Staff clean the paint filter of a line-marking robot through a window in the body's side, and this part closes that window; we need 200 a year. The window is 104 mm long and 118 mm high in a flat plate, with an M5 thread 71 mm above and another 71 mm below its centre, and it must open and close by hand with wet gloves. The plate ends 83 mm below that centre and an overhanging rim starts 95 mm above it; the space behind is a wet bay that is open below, so only splashes and stones need keeping out.

Nothing presses on this lid and it needn't seal, so a flat blank of 1.5 mm 5052 aluminium does the job, laser-cut and powder coated against paint and rain.

It is 128 × 162 mm. That laps the window by 12 mm at each end and by 22 mm above and below, where the screws are. I choose knurled screws with 20 mm heads, which wet gloves can turn. With their centres at 71 mm the heads reach from 61 to 81 mm: they clear the window's edge by 2 mm and end level with the lid's edge, so they bear on sheet that is backed by the plate. The lid's lower edge then stays 2 mm above the plate's.

The holes are 5.5 mm for M5, and 6 mm corner radii spare the hands and the coating.

CAD program (CadQuery, mm):

```python
"""Filter hatch."""

import cadquery as cq

SKIN_T = 1.5
CLEAR = {3: 3.4, 4: 4.5, 5: 5.5, 6: 6.6}  # clearance holes
THUMB_D = 20
SERVICE_SIZE = (104, 118)
SERVICE_LAP = 12
BOTH = (-1, 1)

SERVICE_SCREWS = [(0, s * (SERVICE_SIZE[1] / 2 + SERVICE_LAP)) for s in BOTH]

hatch = (
    cq.Workplane("XY")
    .rect(SERVICE_SIZE[0] + 2 * SERVICE_LAP, SERVICE_SIZE[1] + 2 * SERVICE_LAP + THUMB_D)
    .extrude(SKIN_T)
    .edges("|Z")
    .fillet(6)
    .faces(">Z")
    .workplane(origin=(0, 0, 0))
    .pushPoints(SERVICE_SCREWS)
    .hole(CLEAR[5])
)

result = hatch
```
